The upper rotor of a toy helicopter hangs on a 1 mm steel shaft, knurled from 0.2 to 2.9 mm above this gear's underside, and the gear must turn that shaft at 3,560 rpm with 2 mN m, or 7 mN m if the rotor jams. It is driven by a 9-tooth, module 0.3 pinion (20 degrees, profile shift +0.25) at 5.55 mm centres, for a ratio of 28 : 9. Two wheels reach to 1.65 mm from the shaft's axis between 2.1 and 3.1 mm above the underside, and an acetal gear turning the other way lies at 3.6 mm and takes the rotor's lift of 0.14 N from this one. The gear runs greased in a closed case, 300,000 a year.

The ratio fixes 28 teeth, and the centre distance fixes a profile shift of -0.25 to match the pinion's. The tips then measure 8.85 mm across. I mould the gear in PA6, which runs well against the acetal above it.

The face is 1.4 mm wide. A jam puts 7 / 4.2 = 1.7 N on a tooth, or roughly 13 MPa at its root. The roots are rounded by 0.08 mm.

A hub carries the lift up to the next gear. At 2.3 mm across it passes between the two wheels with 0.5 mm to spare on each side, and at 3.5 mm high it stops 0.1 mm short of the acetal gear. It also gives the shaft a long seat: the bore is 0.96 mm, tight on the knurl, and widens at the top so that the shaft starts straight. A groove 0.2 mm deep in the underside keeps the gate's scar below the face.

CAD program (CadQuery, mm):

```python
"""Shaft gear."""

import math
import cadquery as cq

tight = 0.04  # interference of a shaft or pin under its knurl
free = 0.1  # between faces that slide on each other
lead_in = 0.3
shaft_d = 1.0
module, backlash, pressure_angle, dedendum, root_fillet = 0.3, 0.025, 20, 1.25, 0.08
output_teeth = 28
profile_shift = -0.25
face_w = 1.4
shaft_hub = (2.3, 3.5)
gate_ring, gate_recess = (1.9, 2.8), 0.2  # radii and depth of a groove that keeps the gate's scar under a gear's face


def polar(radius, angle):
    return (radius * math.cos(math.radians(angle)), radius * math.sin(math.radians(angle)))


def tip_r(teeth):
    return module * (teeth / 2 + 1 + profile_shift)


def gear(teeth, width):
    """Involute teeth with rounded roots, the first along +x."""
    pitch_r, shift, alpha = module * teeth / 2, module * profile_shift, math.radians(pressure_angle)
    base_r, root_r, top_r = pitch_r * math.cos(alpha), pitch_r + shift - dedendum * module, tip_r(teeth)
    involute = lambda r: math.tan(math.acos(base_r / r)) - math.acos(base_r / r)
    thickness = math.pi * module / 2 + 2 * shift * math.tan(alpha) - backlash
    half = lambda r: math.degrees(thickness / (2 * pitch_r) + involute(pitch_r) - involute(r))
    mid_r = (base_r + top_r) / 2
    pitch = 360 / teeth

    profile = cq.Workplane("XY").moveTo(*polar(root_r, -half(base_r)))
    for i in range(teeth):
        a = i * pitch
        profile = (
            profile.lineTo(*polar(base_r, a - half(base_r)))
            .threePointArc(polar(mid_r, a - half(mid_r)), polar(top_r, a - half(top_r)))
            .lineTo(*polar(top_r, a + half(top_r)))
            .threePointArc(polar(mid_r, a + half(mid_r)), polar(base_r, a + half(base_r)))
            .lineTo(*polar(root_r, a + half(base_r)))
            .threePointArc(polar(root_r, a + pitch / 2), polar(root_r, a + pitch - half(base_r)))
        )
    return (
        profile.close()
        .extrude(width)
        .edges("|Z")
        .filter(lambda e: math.hypot(e.Center().x, e.Center().y) < root_r + root_fillet / 2)
        .fillet(root_fillet)
    )


def gate_groove():
    inner, outer = gate_ring
    return cq.Workplane("XY").circle(outer).circle(inner).extrude(gate_recess)


def output_gear(hub_size, bore):
    (hub_dia, top), seat = hub_size, (bore - tight) / 2
    hub = cq.Workplane("XY").circle(hub_dia / 2).extrude(top)
    shaft_hole = (
        cq.Workplane("XZ")
        .polyline([(0, 0), (seat, 0), (seat, top - lead_in), (seat + free, top), (0, top)])
        .close()
        .revolve(360, (0, 0), (0, 1))
    )
    return gear(output_teeth, face_w).union(hub).cut(gate_groove()).cut(shaft_hole)


result = output_gear(shaft_hub, shaft_d)
```
